This piece closes the rear of a servo motor, holds the rear bearing and carries the encoder and its cover. Datum: joint face z = 0, z rearward, y up; 12,000 a year.

- Housing: 118 bore, sealed to IP65; 128 tube with flats 130 apart and 84 wide, but the top one ends at x 25. Four M6 threads on a 133 circle, from 30°.
- Mounting bolts: four on a 145 circle, from 45°, driven from behind past this piece's corners.
- Bearing: 40 outside, z -7.5 to 4.5, then 1.8 for a wave washer. It brings 512 N radial and 100 N axial.
- Shaft: 17 diameter to z 6.5, then 14; passes through.
- Cover: seats at z 10.5, bore 81, four M4 on a 71 square. Its gasket and metal pads reach radius 56, and 61.7 up over a 40 width.
- Encoder feet: at z 10.5, within radius 37; M3 at (±32, 0).
- Cable earth: M4 at (0, 32), bare metal.
- Winding leads: radii 41 to 53, up to z 1.4.
- Frame at 100 °C.

The bearing must run true to the housing, and two sealed joints meet here. I die-cast it in A380 and turn spigot, joint face and bearing seat in one chucking, so their alignment doesn't depend on re-clamping.

The spigot is 117.97 across and 4.5 long. Its groove leaves 1.2 for a 1.5 O-ring, a 20 % squeeze. The bearing seat is 13.8 deep, which is the bearing's 12 plus the washer's 1.8, and 4.2 of metal remains behind it.

The inside is cored to a web of about 4, with eight ribs tying the bearing boss to the spigot. The cover-screw bosses stop at z 1.5, just clear of the winding leads. Their M4 holes are blind, so they open no path for water.

On the back, a land stands 0.4 above the cast skin, so turning leaves the rest of the back as cast. A ring 80.6 across and 3 high centres the cover.

The model, in FreeCAD:

```python
"""Rear shield."""

import FreeCAD as App
import Part
from FreeCAD import Vector
from math import acos, cos, degrees, hypot, radians, sin, tan

STOCK = 0.6                     # left on faces that are machined
DRAFT = 1.5
CORE_DRAFT = 2.5
LEAD_IN = 0.5
ROOT = 0.6                      # radius at the foot of ribs and bosses
FLANGE = 130
FLANGE_CORNER_D = 165
FLANGE_T = 13.5
RIM = 2.8
WEB = 4
RIB = 3.6
BOLT_PCD = 133
BOLT_ANGLE = 30
BOLT_HOLE = 6.6
BOLT_BORE = 11
HOUSING_L = 70
TUBE_D = 128
SHOULDER = 42                   # half the width of a flat
SHORT_SHOULDER = 25             # the top flat, on its +x side
STATOR_BORE = 118
SPIGOT_L = 4.5                  # of the rear shield
SPIGOT_PLAY = 0.03
CORD_GROOVE = (1.2, 2, 1.2)     # from the joint, wide, deep
SHIELD_T = 10.5
SHIELD_HOLE = 20
LAND = (114, 44, 62.5)          # turned seat of the cover: diameter, and its tongue's width and height
LAND_H = 0.4
GROUND_XY = (0, 32)             # the frame ground of the signal cable
COVER_PITCH = 71
COVER_THREAD = (6, 7.2)         # blind: thread, drill
COVER_PILOT = (80.6, 3)
REAR_BEARING = (17, 40, 12, 24.4)
REAR_BEARING_AT = 76
WAVE_GAP = 1.8
FLEXURE_SLOT = (32, 8)          # from the axis, long
SHIELD_AT = FLANGE_T + HOUSING_L
WAVE_AT = REAR_BEARING_AT + REAR_BEARING[2]
AXIS = Vector(0, 0, 1)


def polar(r, angle):
    return r * cos(radians(angle)), r * sin(radians(angle))


def turned(x, y, angle):
    c, s = cos(radians(angle)), sin(radians(angle))
    return x * c - y * s, x * s + y * c


def circle_of(diameter, count, start=0):
    return [polar(diameter / 2, start + 360 * k / count) for k in range(count)]


def square_of(pitch):
    return [(sx * pitch / 2, sy * pitch / 2) for sx, sy in ((1, 1), (-1, 1), (-1, -1), (1, -1))]


BOLTS = circle_of(BOLT_PCD, 4, BOLT_ANGLE)
COVER_SCREWS = square_of(COVER_PITCH)
FOOT_SCREWS = circle_of(2 * FLEXURE_SLOT[0], 2)


def outline(arcs, z, inset=0):
    """A closed wire through arcs (x, y, radius, from angle, to angle), with straight lines between them.
    It runs counterclockwise, so clockwise arcs are hollow and grow with the inset."""
    runs = []
    for x, y, r, start, end in arcs:
        r += inset if end < start else -inset
        points = []
        for angle in (start, (start + end) / 2, end):
            dx, dy = polar(r, angle)
            points.append(Vector(x + dx, y + dy, z))
        runs.append(points)
    edges = []
    for points, following in zip(runs, runs[1:] + runs[:1]):
        edges.append(Part.Arc(*points).toShape())
        if (following[0] - points[2]).Length > 1e-5:
            edges.append(Part.LineSegment(points[2], following[0]).toShape())
    return Part.Wire(edges)


def drafted(arcs, z_wide, z_narrow, draft):
    """A drafted solid on an outline of arcs."""
    inset = abs(z_wide - z_narrow) * tan(radians(draft))
    return Part.makeLoft([outline(arcs, z_wide), outline(arcs, z_narrow, inset)], True, True)


def drafted_rib(middle, length, width, z_wide, z_narrow, angle):
    """A drafted radial rib, its middle at a radius and an angle."""
    wires = []
    for z in (z_wide, z_narrow):
        inset = abs(z - z_wide) * tan(radians(CORE_DRAFT))
        dx, dy = length / 2 - inset, width / 2 - inset
        corners = [Vector(middle + sx * dx, sy * dy, z) for sx, sy in ((1, 1), (-1, 1), (-1, -1), (1, -1))]
        wires.append(Part.makePolygon(corners + corners[:1]))
    return Part.makeLoft(wires, True, True).rotated(Vector(0, 0, 0), AXIS, angle)


def revolved(points):
    """Half a section through the axis, from (radius, z), revolved."""
    corners = [Vector(r, 0, z) for r, z in points]
    return Part.Face(Part.makePolygon(corners + corners[:1])).revolve(Vector(0, 0, 0), AXIS, 360)


def cone(radius, z_wide, z_narrow, draft=CORE_DRAFT, xy=(0, 0)):
    """A drafted boss or core pin."""
    height = abs(z_wide - z_narrow)
    narrow = radius - height * tan(radians(draft))
    low, high = (radius, narrow) if z_wide < z_narrow else (narrow, radius)
    return Part.makeCone(low, high, height, Vector(xy[0], xy[1], min(z_wide, z_narrow)))


def edges_at(shape, z):
    return [e for e in shape.Edges if abs(e.CenterOfMass.z - z) < 0.01]


def inside_corners(part, radii, levels):
    """A casting's sharp hollow edges, between two radii and two levels: they get a root radius."""
    edges = []
    for edge in part.Edges:
        middle = edge.valueAt((edge.FirstParameter + edge.LastParameter) / 2)
        if radii[0] < hypot(middle.x, middle.y) < radii[1] and levels[0] < middle.z < levels[1]:
            normals = [face.normalAt(*face.Surface.parameter(middle)) for face in part.ancestorsOfType(edge, Part.Face)]
            if len(normals) == 2 and normals[0].cross(normals[1]).Length > 0.15:
                # in front of one face and behind the other there is material only at a hollow edge
                if part.isInside(middle + (normals[0] - normals[1]) * 0.01, 1e-6, False):
                    edges.append(edge)
    return edges


def spigot(bore, length, joint, way):
    """A shield's spigot with its O-ring groove, from its end to the joint face."""
    r, (start, width, depth) = (bore - SPIGOT_PLAY) / 2, CORD_GROOVE
    floor = bore / 2 - depth
    steps = [(r - LEAD_IN, length), (r, length - LEAD_IN), (r, start + width), (floor, start + width), (floor, start), (r, start), (r, 0)]
    return [(radius, joint + way * z) for radius, z in steps]


def body_outline():
    """The section that housing and shields share: a tube with four flats, and the corners free for the mounting bolts."""
    tube, top = TUBE_D / 2, FLANGE / 2 - 1.5

    def root(shoulder):
        return degrees(acos((shoulder + 3) / (tube + 3)))

    arcs = []
    for turn in (0, 90, 180, 270):
        right = SHOULDER if turn else SHORT_SHOULDER
        next_right = SHORT_SHOULDER if turn == 270 else SHOULDER
        start, end = root(right), 180 - root(SHOULDER)
        arcs += [(*polar(tube + 3, turn + start), 3, turn + start + 180, turn + 180),
                 (*turned(right - 1.5, top, turn), 1.5, turn, turn + 90),
                 (*turned(1.5 - SHOULDER, top, turn), 1.5, turn + 90, turn + 180),
                 (*polar(tube + 3, turn + end), 3, turn, turn + end - 180),
                 (0, 0, tube, turn + end, turn + 90 + root(next_right))]
    return arcs


def land_outline():
    """The cover's seat: a disc with a tongue."""
    r, x, y = LAND[0] / 2, LAND[1] / 2, LAND[2]
    root = 0.005                # all but sharp where the tongue leaves the disc
    angle = degrees(acos((x + root) / (r + root)))
    return [(x - 2, y - 2, 2, 0, 90),
            (2 - x, y - 2, 2, 90, 180),
            (*polar(r + root, 180 - angle), root, 0, -angle),
            (0, 0, r, 180 - angle, 360 + angle),
            (*polar(r + root, angle), root, angle + 180, 180)]


def pocket_outline(left, right, bore):
    """A pocket between spigot and rim, from left to right."""
    rim, r, inner = FLANGE / 2 - RIM, 1.2, bore / 2 + 1.1
    start, end = [degrees(acos(x / (inner + r))) for x in (left + r, right - r)]
    return [(right - r, rim - r, r, 0, 90),
            (left + r, rim - r, r, 90, 180),
            (*polar(inner + r, start), r, 180, 180 + start),
            (0, 0, inner, start, end),
            (*polar(inner + r, end), r, 180 + end, 360)]


def rim_cores(bore, start, end, z0, z1):
    """What is cored out of a shield's joint face between spigot and rim, along one flat: a pocket toward the bolt,
    and one toward the other shoulder."""
    bolt_side = BOLT_PCD / 2 * sin(radians(BOLT_ANGLE)) - BOLT_BORE / 2 - 0.5
    cores = []
    for left, right in ((-bolt_side, -start), (start, end)):
        core = drafted(pocket_outline(left, right, bore), z0, z1, 3)
        cores.append(core.makeFillet(ROOT, edges_at(core, z1)))
    return cores


def tapped(d, pitch, thread, drill):
    """A blind tapped hole from z = 0 downward, with the drill's point."""
    core = (d - pitch) / 2
    return revolved([(0, 0), (d / 2, 0), (d / 2, -thread), (core, -thread), (core, -drill), (0, -drill - core * tan(radians(20)))])


SHIELD_BOSS = REAR_BEARING_AT - SHIELD_AT
SHIELD_FLOOR = WAVE_AT + WAVE_GAP - SHIELD_AT
SHIELD_SPIGOT = spigot(STATOR_BORE, SPIGOT_L, 0, -1)
SHIELD_BORE = [(REAR_BEARING[1] / 2 + LEAD_IN, SHIELD_BOSS), (REAR_BEARING[1] / 2, SHIELD_BOSS + LEAD_IN), (REAR_BEARING[1] / 2, SHIELD_FLOOR),
               (SHIELD_HOLE / 2, SHIELD_FLOOR)]
COVER_BOSS = 1.5                # where the bosses of the cover's screws end
FOOT_BOSS = 2                   # and those of the encoder feet's screws and the cable earth's
PILOT_TOP = SHIELD_T + COVER_PILOT[1]
SHIELD_PILOT = [(COVER_PILOT[0] / 2 - LEAD_IN, PILOT_TOP), (COVER_PILOT[0] / 2, PILOT_TOP - LEAD_IN), (COVER_PILOT[0] / 2, SHIELD_T)]
SHIELD_WELL = [(COVER_PILOT[0] / 2 - 2.3, PILOT_TOP), (COVER_PILOT[0] / 2 - 2.3, SHIELD_T), (SHIELD_HOLE / 2, SHIELD_T)]


def shield_cores():
    """Pockets in the joint face: two along each flat, and a pin behind each bolt."""
    depth = SHIELD_T - WEB
    cores = []
    for turn in (0, 90, 180, 270):
        end = (SHOULDER if turn else SHORT_SHOULDER) - RIM
        cores += [core.rotated(Vector(0, 0, 0), AXIS, turn) for core in rim_cores(STATOR_BORE, 9, end, -STOCK, depth)]
    cores += [cone(2, -STOCK, depth, 3, xy) for xy in circle_of(STATOR_BORE + 7, 4, BOLT_ANGLE + 6.5)]
    return cores


def shield_casting():
    ring, boss, floor = STATOR_BORE / 2, REAR_BEARING[1] / 2, SHIELD_T - WEB
    lip, nose, back, land = -SPIGOT_L - STOCK, SHIELD_BOSS - STOCK, SHIELD_T - LAND_H, SHIELD_T + STOCK
    plate = drafted(body_outline(), -STOCK, back, DRAFT)
    plate = plate.makeFillet(1, edges_at(plate, back))
    # spigot, hollow, bearing boss, ribs and bosses
    hollow = revolved([(ring - 3.1, lip), (ring - 3.7, floor), (boss + 4.8, floor), (boss + 4.2, lip)])
    hollow = hollow.makeFillet(1.5, [e for e in edges_at(hollow, floor) if isinstance(e.Curve, Part.Circle)])
    part = plate.fuse(cone(ring + 0.7, 0, lip, 3.5)).cut([hollow, *shield_cores()])
    inner = [cone(boss + 4.4, 0, nose)]
    inner += [drafted_rib((ring + boss) / 2, ring - boss - 4, RIB - 0.4, floor + 0.5, floor - 4, 45 * k) for k in range(8)]
    inner += [cone(4.6, floor + 0.5, COVER_BOSS, xy=xy) for xy in COVER_SCREWS]
    inner += [drafted_rib(ring - 5, 5, 4.4, floor + 0.5, COVER_BOSS, 45 + 90 * k) for k in range(4)]
    inner += [cone(3.7, floor + 0.5, FOOT_BOSS, xy=xy) for xy in FOOT_SCREWS]
    inner.append(cone(4.2, floor + 0.5, FOOT_BOSS, xy=GROUND_XY))
    part = part.multiFuse(inner).removeSplitter()
    part = part.makeFillet(0.5, inside_corners(part, (boss + 4.6, ring - 2), (0, floor + 0.5)))
    # land and pilot for the cover
    seat = drafted(land_outline(), back, land, 15)
    pilot = Part.makeCylinder(COVER_PILOT[0] / 2 + STOCK, PILOT_TOP + STOCK - SHIELD_T + 2, Vector(0, 0, SHIELD_T - 2))
    return part.fuse(seat).fuse(pilot)


rim = FLANGE_CORNER_D / 2
machined = revolved([*SHIELD_BORE, *SHIELD_WELL[::-1], *SHIELD_PILOT, (rim, SHIELD_T), (rim, 0), *SHIELD_SPIGOT[::-1], (30, -SPIGOT_L), (30, SHIELD_BOSS)])
part = shield_casting().common(machined)
holes = []
for places, d in ((BOLTS, BOLT_HOLE), (FOOT_SCREWS, 3), ([GROUND_XY], 4)):
    holes += [Part.makeCylinder(d / 2, SHIELD_T, Vector(x, y, 0)) for x, y in places]
holes += [tapped(4, 0.7, *COVER_THREAD).translated(Vector(x, y, SHIELD_T)) for x, y in COVER_SCREWS]

result = part.cut(holes)
Part.show(result)
```
